In a rack of 24 test tubes, the lower shelf bears the tubes and keeps their bottoms in place. Positions are from the shelf's centre.

- Tubes: round-bottomed, 16 mm across, sometimes 12 or 13. Two rows of 12, pitch 21 mm, rows at y = ±20.5.
- Posts: 10 mm across, at (-105, 5), (0, -5) and (105, 5). The shelf slides along them.
- Clips on the posts hold it from below and above, with 6.6 mm between their faces.
- It moves inside a glass chamber, 263 x 69 mm at the narrowest.
- Load: 6 N from full tubes.
- Spills of water, alcohols, acetonitrile and hexane must not harm it.
- Quantity: 500 a year.

Between clip faces 6.6 mm apart, 6.35 mm sheet fits with 0.25 mm of play and needs no facing. I use PP for the spills and mill the shelf on a vacuum plate.

In plain holes, tubes of different sizes would sink to different depths. A ball-shaped seat centres any round bottom, so each place gets a dimple of 8 mm radius, the shape of a 16 mm tube. Tubes of 12 and 13 mm settle at its lowest point. At 2.5 mm deep the seat is 11.6 mm wide at the surface, and 3.85 mm of sheet remains under it, ample for a quarter of a newton per tube.

The outline is 258 x 68 mm, which clears the glass by 0.5 mm at the sides and 2.5 mm at the ends. The post holes are 10.3 mm, so the shelf slides freely and the posts still locate it.

CAD program (OpenSCAD, mm):

```openscad
// Dimple shelf.

$fn = 96;
eps = 0.01;

PORTS_A_ROW = 12;
PORT_PITCH = 21;
ROW_PITCH = 41;
PORTS = [for (side = [-1, 1], i = [0 : PORTS_A_ROW - 1])
    [(i - (PORTS_A_ROW - 1) / 2) * PORT_PITCH, side * ROW_PITCH / 2]];
SHELF_L = 258;
SHELF_W = 68;
SHELF_T = 6.35;
SHELF_R = 3;
DIMPLE_R = 8;  // the round bottom of a 16 mm tube
DIMPLE_DEPTH = 2.5;
POST_HOLE_D = 10.3;
POST_X = 105;
POST_Y = 5;
POSTS = [[-POST_X, POST_Y], [0, -POST_Y], [POST_X, POST_Y]];


module shelf_blank() {
    linear_extrude(SHELF_T)
        difference() {
            offset(r = SHELF_R)
                square([SHELF_L - 2 * SHELF_R, SHELF_W - 2 * SHELF_R], center = true);
            for (p = POSTS)
                translate(p) circle(d = POST_HOLE_D);
        }
}

// The cap of the tube's round bottom, with its lowest point at the origin
module dimple() {
    rotate_extrude()
        intersection() {
            translate([0, DIMPLE_R]) circle(DIMPLE_R);
            square([DIMPLE_R, DIMPLE_DEPTH + eps]);
        }
}

difference() {
    shelf_blank();
    for (p = PORTS)
        translate([p[0], p[1], SHELF_T - DIMPLE_DEPTH]) dimple();
}
```
